In a robot's outer arm one shaft runs through two nuts. The lower sits in the arm itself; this bracket holds the upper one on the arm's rim, exactly in line. Origin: shaft axis on the rim; x points to the elbow.

- Nut ring: 56 mm body, 15 long, under a 72 mm flange; six M4 screws on a 64 circle, the first at 30° from x. The flange's underside belongs 10 above the rim, or the belt runs crooked.
- In the rim: M4 threads at -20/±36 and 40/±39; two 4 mm dowels at 0/±48, standing 8 high.
- A hood leaves 53 round the axis at the front, 53 to either side from there toward the elbow, and 11 above the rim outside the flange. A sliding motor plate comes up to x 53.
- Load: 500 N along the shaft, either way.
- The bracket comes off for service and must return to the same place.
- 1,000 a year.

Position matters more than strength here: the front pair of M4 screws is nearer the shaft and takes 500 x 40 / 60 = 333 N, or 167 N each. The bracket is milled from 6061-T6 plate, with the nut's 56 mm seat and the dowel holes cut in one set-up, so that their distance doesn't depend on re-clamping.

The plate is 10 mm thick, which sets the flange at its height and stays under the hood. The dowel holes are 4.02 mm, a sliding fit, with a lead-in underneath, so the bracket drops back where it was.

Its front is a half circle of 52 mm radius, which follows the hood. The rear edge is straight, at x 48, 5 mm short of the motor plate. The four fixing screws lie outside the nut's flange, 1.2 mm clear of it at the closest counterbore, so they can be undone with the nut in place. Their heads are sunk 4.5 mm, below the surface. The six M4 threads for the nut go right through.

CAD program (FreeCAD, mm):

```python
"""Nut bracket."""

import math
import FreeCAD as App
import Part
from FreeCAD import Vector

CLEAR = {3: 3.4, 4: 4.5, 5: 5.5, 6: 6.6}
LEAD_IN = 0.5
BOSS_Y = 39
RING_D = 56
RING_PCD = 64
BRACKET_T, BRACKET_R, BRACKET_REAR, BRACKET_SINK = 10, 52, 48, 4.5
BRACKET_SCREWS = [(x, s * y) for x, y in ((-20, 36), (40, BOSS_Y)) for s in (-1, 1)]
DOWELS = [(0, -48), (0, 48)]
DOWEL_D = 4
DOWEL_FIT = 0.02
FLIP = App.Rotation(Vector(1, 0, 0), 180)


def circle_of(pcd, count):
    """A bolt circle; it straddles the x axis."""
    angles = [math.radians(180 / count + 360 * k / count) for k in range(count)]
    return [(pcd / 2 * math.cos(a), pcd / 2 * math.sin(a)) for a in angles]


def seat(d, depth, lead=LEAD_IN):
    """A bore with a lead-in, down from z = 0."""
    bore = Part.makeCylinder(d / 2, depth - lead, Vector(0, 0, -depth))
    return bore.fuse(Part.makeCone(d / 2, d / 2 + lead, lead, Vector(0, 0, -lead)))


outline = Part.makePolygon([
    Vector(0, -BRACKET_R, 0),
    Vector(BRACKET_REAR, -BRACKET_R, 0),
    Vector(BRACKET_REAR, BRACKET_R, 0),
    Vector(0, BRACKET_R, 0),
])
arc = Part.Arc(Vector(0, BRACKET_R, 0), Vector(-BRACKET_R, 0, 0), Vector(0, -BRACKET_R, 0))
plan = Part.Face(Part.Wire(outline.Edges + [arc.toShape()]))
bracket = plan.extrude(Vector(0, 0, BRACKET_T))

# upright edges at the rear corners
corners = [
    e for e in bracket.Edges
    if abs(e.CenterOfMass.x - BRACKET_REAR) < 0.01 and abs(e.CenterOfMass.z - BRACKET_T / 2) < 0.01
]
bracket = bracket.makeFillet(8, corners)

tools = [seat(RING_D, BRACKET_T).translated(Vector(0, 0, BRACKET_T))]
for x, y in BRACKET_SCREWS:
    tools.append(Part.makeCylinder(CLEAR[4] / 2, BRACKET_T + 2, Vector(x, y, -1)))
    tools.append(Part.makeCylinder(8 / 2, BRACKET_SINK + 1, Vector(x, y, BRACKET_T - BRACKET_SINK)))
for x, y in circle_of(RING_PCD, 6):
    tools.append(Part.makeCylinder(4 / 2, BRACKET_T + 2, Vector(x, y, -1)))
for x, y in DOWELS:
    dowel = seat(DOWEL_D + DOWEL_FIT, BRACKET_T)
    dowel.Placement = App.Placement(Vector(x, y, 0), FLIP)
    tools.append(dowel)

for tool in tools:
    bracket = bracket.cut(tool)

result = bracket.removeSplitter()
Part.show(result)
```
